Where a robot's cable trunk enters and leaves the steel tube in its swivel axis, the tube's ends would chafe it. Please design the liner for these mouths. One design serves both ends.

- The tube has a 70 mm bore with a 1.5 mm chamfer at its mouth, and is 79.9 mm outside. Nothing may stand out beyond that diameter.
- The trunk is 27 mm thick, in a woven sleeve. It twists by half a turn each way and leans against the mouth as it bends away.
- Nothing else can hold the liner: there is no room for screws in the tube's 5 mm wall.
- Some grease and dust, 5 to 40 °C.

The forces are those of a hand pulling cables through. We use two in each robot, so 800 a year.

The liner has to be softer than steel, slide well and stay put by its fit alone. Acetal does all three, and grease does not harm it. At 800 a year I turn it from hollow rod; a mould isn't worth its price for so plain a ring.

The spigot is 70.4 mm across, ±0.05, for the 70 mm bore and 25 mm long. A squeeze of 0.08 mm, enough for steel in steel, wouldn't hold it: from 20 down to 5 °C acetal shrinks 0.10 mm more than steel across 70 mm (70 x 15 x 0.000098), so the squeeze would be gone and a pull on the cables could draw the liner out. The 0.4 mm leaves about 0.3 mm in the cold, with something in hand for acetal's slow slackening under load. A night in the freezer takes nearly 0.3 mm off it for pressing in. A rim, 78 mm across and 6 thick, stops it at the tube's end face and stays inside the 79.9 mm outline.

The bore is 56 mm, with a 7.2 mm wall in the spigot. The squeeze closes it by about 0.4 mm inside the tube, which leaves 14.3 mm round a centred trunk. Both mouths open with a 3 mm chamfer, so the trunk never bends over a square edge. The same chamfer on the spigot's outer end starts it in the tube.

The model, in FreeCAD:

```python
"""Cable bush."""

import FreeCAD as App
import Part
from FreeCAD import Vector

ACETAL_TIGHT = 0.4  # on acetal that nothing but its fit holds in steel: 0.1 of it goes in the cold
CABLE_TUBE_BORE = 70
CABLE_BUSH, CABLE_BUSH_BORE = [(CABLE_TUBE_BORE + ACETAL_TIGHT, -25, 0), (78, 0, 6)], 56  # keeps the wires off the tube's ends


def stepped(outside, bore, lead=0.5):
    """The section of a turned piece from its steps, with a lead-in at each end."""
    def side(steps, way):
        line = [(d / 2, t) for d, start, end in steps for t in (start, end)]
        (r0, t0), (r1, t1) = line[0], line[-1]
        return [(r0 - way * lead, t0), (r0, t0 + lead), *line[1:-1], (r1, t1 - lead), (r1 - way * lead, t1)]
    return side(outside, 1) + side([(bore, outside[0][1], outside[-1][2])], -1)[::-1]


points = [Vector(r, 0, z) for r, z in stepped(CABLE_BUSH, CABLE_BUSH_BORE, 3)]
section = Part.Face(Part.makePolygon(points + points[:1]))
bush = section.revolve(Vector(0, 0, 0), Vector(0, 0, 1), 360)

result = bush
Part.show(result)
```
